Stub shaft for the free side of a robot's tilting wrist; a gear unit carries the other side and fixes the tilt axis. Datum: the wrist body's flat side face, on that axis, heights outward, mm.

- Body: hole 40 across, six M8 threads on a 60 circle, no spigot.
- Lip seal for a 78 shaft, at 14 to 24.
- Ball bearing 80 × 125 × 22, at 27 to 49. It slides on from the body's end, past the seal's place, before the shaft goes in.
- A cable socket sits in the shaft's outer end, in a 40 bore, and its lead runs on into the body.
- A cable drum lies on the outer end, with two M4 screws on a 70 circle.

Radial load: 5 kN, from 270 kg hung 450 off the axis. It swings ±120°, IP67. 300 a year.

The load is small for this size: 5 kN at the bearing's middle, 38 mm out, bends a 78 × 40 tube by less than 10 MPa, screw holes included. Wear under the seal matters more. I turn the shaft from 42CrMo4, harden the seal's track and grind it together with the bearing's seat.

The track is 78 and the seat 80.015, so the bearing passes over the hard surface without touching it and is pressed home against a 90 mm collar. A long 20° lead-in lets the lip on.

There is no pilot on the body. With one, the gear unit, the pilot and the bearing would fight over the axis. Instead the bearing centres the shaft, and the screws are tightened afterwards. Six M8 at about 25 kN each hold 6 × 25 × 0.12 = 18 kN by friction, over three times the load. The flat joint has no O-ring, and water that crept through it would reach the bore and the screw holes. So the shaft's face gets liquid gasket, and the screws are tightened before that sets.

The screws run the full length and their heads are sunk 9, so the drum lies flat. The 40 bore goes right through for the lead.

The model, in CadQuery:

```python
"""Trunnion."""

import math
import cadquery as cq

RING_PRESS = 0.015
POINT = 118  # of a drill

FORK_HALF = 142
BEARING_5, SEAL_5 = (80, 125, 22), (78, 100, 10)  # 6016-2RS1, greased for life; DIN 3760
BEARING_5_FLOOR = FORK_HALF - BEARING_5[2] - 3  # the outer ring floats 2 over it, since the gear unit on the other side holds the body along its axis
BODY_FAR = 92
TRUNNION_BORE, TRUNNION_CIRCLE = 40, 60

TRUNNION_LENGTH, TRUNNION_FLANGE = BEARING_5_FLOOR + 2 + BEARING_5[2] - BODY_FAR, 5
SEAL_LEAD_IN = (2.25, 6.2)
TRUNNION_SEATS, TRUNNION_TRACK, TRUNNION_TOP = (SEAL_5[0], BEARING_5[0] + RING_PRESS), BEARING_5_FLOOR - BODY_FAR, TRUNNION_LENGTH + TRUNNION_FLANGE
TRUNNION_PROFILE = [
    (TRUNNION_BORE / 2, 1.5),
    (TRUNNION_BORE / 2 + 1.5, 0),
    (SEAL_5[0] / 2 - SEAL_LEAD_IN[0], 0),
    (SEAL_5[0] / 2, SEAL_LEAD_IN[1]),
    (SEAL_5[0] / 2, TRUNNION_TRACK),
    (TRUNNION_SEATS[1] / 2, TRUNNION_TRACK + 2),
    (TRUNNION_SEATS[1] / 2, TRUNNION_LENGTH),
    (44.5, TRUNNION_LENGTH),
    (45, TRUNNION_LENGTH + 0.5),
    (45, TRUNNION_TOP - 0.5),
    (44.5, TRUNNION_TOP),
    (TRUNNION_BORE / 2 + 2, TRUNNION_TOP),
    (TRUNNION_BORE / 2, TRUNNION_TOP - 2),
]

trunnion = cq.Workplane("XZ").polyline(TRUNNION_PROFILE).close().revolve(360, (0, 0, 0), (0, 1, 0))

# M8 bolts, with counterbores
trunnion = (
    trunnion.faces(">Z")
    .workplane(origin=(0, 0, TRUNNION_TOP))
    .polarArray(TRUNNION_CIRCLE / 2, 0, 360, 6)
    .cboreHole(9, 15, 9)
)

# M4 threads at the major diameter, 10 deep, with drill points
drum_tap = (
    cq.Workplane("XZ")
    .polyline([(0, 0), (2, 0), (2, -10), (1.65, -10), (1.65, -12), (0, -12 - 1.65 / math.tan(math.radians(POINT / 2)))])
    .close()
    .revolve(360, (0, 0, 0), (0, 1, 0))
)
for y in (35, -35):
    trunnion = trunnion.cut(drum_tap.translate((0, y, TRUNNION_TOP)))

result = trunnion
```
